The tail gear case of a small helicopter is open on the side where the rotor shaft comes out. The closure must also carry the shaft's outer bearing.

Datum: the case's face on the shaft axis, positive outward.
- Case: 30 mm bore; flat face reaching 18 mm from the axis on the three nearest sides; four M3 threads, 6 mm deep, at ±13.5 mm both ways.
- Shaft 6 mm, bearing 6 × 15 × 5 mm. A bevel gear's back rests against its inner ring at +5 mm; the gear's boss is 19 mm in diameter. From -2.8 mm inward the gear flares at 45° toward its teeth, and is 21 mm across at -3.5 mm.
- A control ring slides on the shaft and comes in to +14.2 mm. A 10.4 mm sleeve in it comes in to +13.7 mm.
- Thrust outward: up to 55 N, from the gear and from the rotor when its pitch is reversed, at 6,850 rpm.
- The gears run in grease; outside there is dust and spray.
- The cap comes off to reach the gears. 200 a year.

Gear mesh depends on the shaft's position, so the cap must centre itself. A 29.96 mm spigot, 3 mm long, enters the case's bore and also keeps the grease in. A 36 × 36 × 3 mm plate with four clearance holes takes the screws.

The bearing has to start 5 mm outside the case, so a 25 mm boss stands out from the plate. It is hollowed to 21 mm as far as the bearing, which clears the gear's boss by 1 mm all round. Where the gear flares toward its teeth, the spigot's inner edge clears it by 0.35 mm. The 15 mm seat follows, 5 mm deep, and ends in a lip 1.5 mm thick. The lip takes the 55 N outward thrust from the bearing's outer ring.

The boss ends at 11.5 mm, 2.7 mm short of the control ring and 2.2 mm short of the sleeve. Its 11 mm hole would let the sleeve pass, should the ring ever come in further.

The cap has no seal at the shaft: in that hole only the bearing keeps the grease in and the spray out. An open or metal-shielded one would leave a gap for both, so the bearing is a 696-2RS: the same size, with a rubber seal on each side. At 6,850 rpm the seals rub at about 3 m/s, well within what they stand.

The square plate makes it a milled part, in 6061, with spigot and seat bored on one axis.

The part in FreeCAD (millimetres):

```python
"""Case cap."""

import FreeCAD as App
import Part
from FreeCAD import Vector

MITRE_BACK = 23
CASE_HALF = 18
CASE_BORE = 30
CAP_SCREW = 13.5
GRIPPED = 0.01
CLEAR = {3: 3.4, 4: 4.5, 5: 5.5, 6: 6.6}
SIDES = (1, -1)


def disc(d, z, height):
    return Part.makeCylinder(d / 2, height, Vector(0, 0, z))


def seat(d, z, depth):
    """Bored, with a lead-in."""
    lead_in = Part.makeCone(d / 2 + 0.4, d / 2, 0.4, Vector(0, 0, z))
    return disc(d, z, depth).fuse(lead_in)


CAP_T = 3  # its z = 0 lies on the case
CAP_SEAT_AT = MITRE_BACK - CASE_HALF
CAP_SEAT = seat(15 - GRIPPED, CAP_SEAT_AT, 5)  # for a 696-2RS, whose seals are the only ones at the shaft
CAP_HOLES = [
    Part.makeCylinder(CLEAR[3] / 2, CAP_T, Vector(x * CAP_SCREW, y * CAP_SCREW, 0))
    for x in SIDES for y in SIDES
]

plate = Part.makeBox(2 * CASE_HALF, 2 * CASE_HALF, CAP_T, Vector(-CASE_HALF, -CASE_HALF, 0))
plate = plate.makeFillet(4.5, [e for e in plate.Edges if e.BoundBox.ZLength > CAP_T / 2])

piece = plate.multiFuse([
    disc(CASE_BORE - 0.04, -3, 3),
    disc(25, 0, CAP_SEAT_AT + 6.5),
]).removeSplitter()
piece = piece.cut(disc(21, -3, 3 + CAP_SEAT_AT))
piece = piece.cut(disc(11, 0, 2 * CASE_HALF))
for hole in [CAP_SEAT] + CAP_HOLES:
    piece = piece.cut(hole)

result = piece.removeSplitter()
Part.show(result)
```
